Design the leg of a wooden toy robot, which a child screws into the body by hand. Zero is the body's face.

Going into the body, the hole is 16.5 mm across and 13 mm deep. A plastic ring in its mouth carries one turn of right-hand ridge, 3 mm pitch, between about 2.5 and 5.5 mm deep. The ridge opens to 14 mm, its crest is 0.6 mm wide and its flanks are 30° off square. The ring's pocket shows as a 23.1 mm circle on the face, which should be hidden.

Going the other way, the foot's top face is at 55 mm. It has a hole 15 mm across and 10.5 mm deep.

Expect 90 N sideways at 62.5 mm from the body, and seasonal swelling. We need 40,000 a year.

Everything here is round about one axis, so screw, shank and tenon are turned from beech in one chucking, with the grain lengthwise.

The shank is 25 mm across. Its end face covers the 23.1 mm circle and acts as the stop. The thread is 16 mm outside and 13.5 mm at the root, giving 0.5 mm of play on the diameter for swelling. The screw is 12.5 mm long and stops 0.5 mm short of the hole's floor. Its chamfered end helps it start.

A 13.2 mm relief next to the end face is the thinnest section: 90 × 62.5 / 226 = 25 MPa in bending, well within beech's strength. Prying about the rim pulls on the thread with 470 N, or 4.8 MPa of shear along the grain.

The tenon is 14.9 mm across and 10 mm long, with 0.1 mm left for glue and a chamfered end.

The part in CadQuery (millimetres):

```python
"""Leg. The shoulder that seats on the torso is at z = 0; the screw is cut on the leg itself."""

import math
import cadquery as cq

GLUE = 0.1  # play of the glued tenon, taken off its diameter
LEAD = 0.5
ROOTED = 0.2  # how far the groove's cut runs past the thread's outside
THREAD_D, THREAD_DEPTH, PITCH, FLANK = 16, 1.25, 3, 30
GROOVE_FLAT, RIDGE_FLAT = 0.7, 0.6
SCREW_L, RELIEF_D, RELIEF_W = 12.5, 13.2, 2.65
THREAD_ROOT_D = THREAD_D - 2 * THREAD_DEPTH
FLANK_SLOPE = math.tan(math.radians(FLANK))
LINER_OPENING = 14
RIDGE_Z = 1.5  # the ring's ridge crosses +X 4.5 mm deep; this is its line carried back one pitch
THREAD_PLAY = GROOVE_FLAT + (LINER_OPENING - THREAD_ROOT_D) * FLANK_SLOPE - RIDGE_FLAT
GROOVE_Z = RIDGE_Z - THREAD_PLAY / 2  # the tightened leg bears on the far flanks
LEG_D, LEG_L = 25, 55
TENON_D, TENON_L = 15, 10


def half_section(*points):
    """A closed outline of (radius, height) points, to be revolved about Z."""
    return cq.Workplane("XZ").polyline(points).close()


def helical(section, radius, z, turns=1):
    """A section that lies on +X, swept along the leg's thread."""
    path = cq.Wire.makeHelix(PITCH, turns * PITCH, radius, center=cq.Vector(0, 0, z))
    return section.sweep(cq.Workplane(obj=path), isFrenet=True)


def thread_form(r_tip, flat, r_base, z, turns=1):
    """A thread's groove or ridge, which is flat wide at its tip and widens toward r_base."""
    wide = flat + 2 * abs(r_base - r_tip) * FLANK_SLOPE
    return helical(half_section((r_tip, z - flat / 2), (r_base, z - wide / 2), (r_base, z + wide / 2), (r_tip, z + flat / 2)), r_tip, z, turns)


tenon, end, point = (TENON_D - GLUE) / 2, -LEG_L - TENON_L, (THREAD_D - RELIEF_D) / 2
blank = half_section((0, end), (tenon - LEAD, end), (tenon, end + LEAD), (tenon, -LEG_L), (LEG_D / 2, -LEG_L), (LEG_D / 2, -LEAD),
                     (LEG_D / 2 - LEAD, 0), (RELIEF_D / 2, 0), (RELIEF_D / 2, RELIEF_W), (THREAD_D / 2, RELIEF_W),
                     (THREAD_D / 2, SCREW_L - point), (RELIEF_D / 2, SCREW_L), (0, SCREW_L))
groove = thread_form(THREAD_ROOT_D / 2, GROOVE_FLAT, THREAD_D / 2 + ROOTED, GROOVE_Z).val()
grooves = (
    cq.Workplane("XY")
    .pushPoints([(0, 0, turn * PITCH) for turn in range(round(SCREW_L / PITCH))])
    .eachpoint(lambda loc: groove.moved(loc))
)
leg = blank.revolve(360, (0, 0, 0), (0, 1, 0)).cut(grooves)

result = leg
```
